Load-bearing core of a robot arm's first link. Datum: the column's axis, x along the link, z from its underside.

1. Root: two 5 mm side plates, inner faces at y ±26, z 3 to 31, ending at x 112. M5 screws at x 84 and 104, z 22; 5 mm dowels at x 82 and 106, z 10.
2. Elbow at x 350: a bearing housing 50 mm across, up to z 20, flange 70 mm at z 4 to 9, four M4 on radius 29.5. A 54 mm pulley turns above it.
3. Motor at x 157: 42 mm square, 26 mm deep, hung from a plate at z 31 with M3 screws at ±17, ±33. Its leads run toward the column inside the beam, as far as x 85.
4. Idler carrier at x 221: 26 x 50 mm, seat at z 12, boss down to z 4, M4 at y ±19, sliding ±1.5 mm along x.
5. Cover: 80.5 mm wide inside, M3 from below at x 122 and 280, y ±33.5.
6. On top, in M3 threads: elbow stop at x 384, y ±8; home sensor at x 350, y 34; slip ring's pillar at x 350, y -34; cable clips at x 76, y ±20.5, at x 201, y ±26, and at x 260, y ±34.
7. Load: 140 N vertical, 325 mm beyond the elbow. 150 a year.

Belts, motor and bearings all need seats true to each other, so the beam is milled from one piece of 6061, in two set-ups. It is 79.6 mm wide, just inside the cover, and 31 mm high.

The pockets open upward. The motor's leaves a 3 mm floor, 2 mm under the encoder. The idler's has a 12 mm floor, which takes the carrier's M4 threads, and a slot in it lets the boss slide.

At the root, rebates let the side plates lie within the link's width. Two walls 15 mm thick remain between them. With the screw and dowel holes taken off, the load gives 140 N x 0.57 m / 4,850 mm³ = 16 N/mm², far below yield, so the walls serve stiffness and thread depth. The rebates go down to z 2.5, which leaves a gap of 0.5 mm under the side plates: on a floor at z 3, a plate whose edge lies 0.1 mm low would stand, and its dowels wouldn't enter.

At the elbow, an 11 mm thick web is bored to 50 mm for the housing, whose flange sits in a recess below. The side holes are drilled in a jig, and those for the dowels reamed in it, since they set the link's direction.

CAD program (CadQuery, mm):

```python
"""Upper arm beam."""

import math
import cadquery as cq

CLEAR = {3: 3.4, 4: 4.5, 5: 5.5, 6: 6.6}  # clearance holes by thread
COUNTERBORE = {3: 6.5, 4: 8, 5: 9.5, 6: 11}
PRESS = 0.02
LEAD_IN = 0.5
GT2 = dict(name="GT2", pitch=2, width=6, land=0.254, back=0.38, tooth=0.7, face=7, flange=0.8, hub=4)
BELTS = {"Elbow motor belt": (GT2, 16, 80, 116), "Elbow belt": (GT2, 20, 80, 180)}
IDLER_W = 26
IDLER_SCREW_Y = 19
ADJUST = 3
NUT_BOSS_X = 26
CHEEK_T, CHEEK_X, CHEEK_Z = 5, (7, 112), (3, 31)  # in the first link's frame
CHEEK_SCREWS, CHEEK_DOWELS = [(14, 22), (36, 22), (84, 22), (104, 22)], [(13, 10), (37, 10), (82, 10), (106, 10)]  # two of each at each end
UPPER_L = 350
LINK_W = 86
UPPER_ROOT = 61.5
ROOT_R = 20
BEAM_IN = 3.2
UPPER_BEAM_H = 31
FLOOR = 3
POCKET_Y, PULLEY_ROOM, UPPER_FLOOR = 28.5, 30, 12
COVER_SCREW_Y = 33.5
UPPER_COVER_X = (122, 280)
ELBOW_SEAT_Z = 20
ELBOW_HOUSING_D, ELBOW_HOUSING_FLANGE, ELBOW_HOUSING_Z, ELBOW_HOUSING_SCREW_R = 50, 70, (4, 9), 29.5
SLIP_RING_ARM = 34
SENSOR_R = 24
SENSOR_SCREW = 10
STOP_SCREWS = [(34, -8), (34, 8)]
MOTOR_PLATE_SCREWS = (17, 33)
CLIP_REACH = 8
SLEEVE_CLIP_X, WHEEL_CLIPS = 76, [(201, 34, -1), (260, 26, 1)]  # before and behind the idler's wheel: the cable's place, and the screw outside or inside it


def corners(x, y, at=(0, 0)):
    return [(at[0] + i * x, at[1] + j * y) for i in (-1, 1) for j in (-1, 1)]


def about(centre, size):
    return centre - size / 2, centre + size / 2


def block(xs, ys, zs, r=0):
    """A box from its limits, with upright edges of radius r."""
    body = cq.Workplane("XY", origin=(xs[0], ys[0], zs[0])).box(
        xs[1] - xs[0], ys[1] - ys[0], zs[1] - zs[0], centered=False)
    return body.edges("|Z").fillet(r) if r else body


def rods(d, points, z, length):
    """Upright rods from a height; a negative length goes down."""
    return cq.Workplane("XY", origin=(0, 0, z)).pushPoints(points).circle(d / 2).extrude(length)


def pulley_radius(form, teeth):
    return teeth * form["pitch"] / (2 * math.pi)


def belt_centres(name):
    """The distance between the axes at which the belt is taut."""
    form, n1, n2, teeth = BELTS[name]
    r1, r2, centres = pulley_radius(form, n1), pulley_radius(form, n2), 100
    for _ in range(30):
        lean = math.asin((r1 - r2) / centres)
        centres = (teeth * form["pitch"] - r1 * (math.pi + 2 * lean) - r2 * (math.pi - 2 * lean)) / (2 * math.cos(lean))
    return centres


CHEEK_Y = NUT_BOSS_X + CHEEK_T / 2
ARM_CLIPS = [(x, side * y, side * way) for side in (1, -1)
             for x, y, way in [(SLEEVE_CLIP_X, CHEEK_Y, -1), *WHEEL_CLIPS]]
CLIP_SCREWS = [(x, y + way * CLIP_REACH) for x, y, way in ARM_CLIPS]
ELBOW_IDLER_X = UPPER_L - belt_centres("Elbow belt")
ELBOW_MOTOR_X = ELBOW_IDLER_X - belt_centres("Elbow motor belt")


def idler_screws(at):
    return [(at[0], at[1] + side * IDLER_SCREW_Y) for side in (-1, 1)]


def cover_screws(xs):
    return [(x, side * COVER_SCREW_Y) for x in xs for side in (-1, 1)]


top = UPPER_BEAM_H
root = UPPER_ROOT + BEAM_IN
r = LINK_W / 2 - BEAM_IN
beam = (
    cq.Workplane("XY")
    .moveTo(UPPER_L, -r)
    .threePointArc((UPPER_L + r, 0), (UPPER_L, r))
    .lineTo(root, r)
    .lineTo(root, -r)
    .close()
    .extrude(top)
    .edges("|Z").edges("<X").fillet(ROOT_R - BEAM_IN)
)

for ys in ((-60, -NUT_BOSS_X), (NUT_BOSS_X, 60)):  # rebates for the cheeks, with a gap under them, so that the dowels alone set their height
    beam = beam.cut(block((40, CHEEK_X[1] + 6), ys, (CHEEK_Z[0] - 0.5, top), 5.5))

# pockets for the belts, the pulleys and the idler
beam = (
    beam
    .cut(block((72, ELBOW_MOTOR_X), (-11, 11), (FLOOR, top), 6))
    .cut(block(about(ELBOW_MOTOR_X, 50), (-24, 24), (FLOOR, top), 6))
    .cut(block((ELBOW_IDLER_X - 17, UPPER_L - 40), (-POCKET_Y, POCKET_Y), (UPPER_FLOOR, top), 8.5))
    .cut(block((UPPER_L - 50, UPPER_L), (-POCKET_Y, POCKET_Y), (ELBOW_SEAT_Z, top)))
    .cut(rods(2 * PULLEY_ROOM, [(UPPER_L, 0)], top, ELBOW_SEAT_Z - top))
    .cut(cq.Workplane("XY", origin=(ELBOW_IDLER_X, 0, 2)).slot2D(IDLER_W + ADJUST, IDLER_W).extrude(UPPER_FLOOR - 2))
)

# the elbow housing's seat, with its lead-in and screws
seat_z = ELBOW_HOUSING_Z[1]
beam = (
    beam
    .cut(rods(ELBOW_HOUSING_FLANGE + 1, [(UPPER_L, 0)], 0, seat_z))
    .cut(rods(ELBOW_HOUSING_D, [(UPPER_L, 0)], seat_z, top))
    .cut(cq.Workplane(obj=cq.Solid.makeCone(
        ELBOW_HOUSING_D / 2 + LEAD_IN, ELBOW_HOUSING_D / 2, LEAD_IN, cq.Vector(UPPER_L, 0, seat_z), cq.Vector(0, 0, 1))))
    .cut(cq.Workplane("XY", origin=(UPPER_L, 0, seat_z))
         .polarArray(ELBOW_HOUSING_SCREW_R, 45, 360, 4).circle(4 / 2).extrude(9.5))
)

# upright screw holes
beam = (
    beam
    .cut(rods(4, idler_screws((ELBOW_IDLER_X, 0)), 0, UPPER_FLOOR))
    .cut(rods(3, corners(*MOTOR_PLATE_SCREWS, (ELBOW_MOTOR_X, 0)) + CLIP_SCREWS, top, -9))
    .cut(rods(3, [(UPPER_L + x, y) for x, y in [*STOP_SCREWS, (0, SENSOR_R + SENSOR_SCREW), (0, -SLIP_RING_ARM)]], top, -9))
    .cut(rods(CLEAR[3], cover_screws(UPPER_COVER_X), 0, top))
    .cut(rods(COUNTERBORE[3], cover_screws(UPPER_COVER_X), 0, top - 7))
)

# the cheeks' screws and dowels, inwards from each side
for side in (-1, 1):
    wall = cq.Workplane("XZ", origin=(0, side * NUT_BOSS_X, 0))
    beam = (
        beam
        .cut(wall.pushPoints(CHEEK_SCREWS[2:]).circle(5 / 2).extrude(side * 12))
        .cut(wall.pushPoints(CHEEK_DOWELS[2:]).circle((5 - PRESS) / 2).extrude(side * 8))
    )

result = beam
```
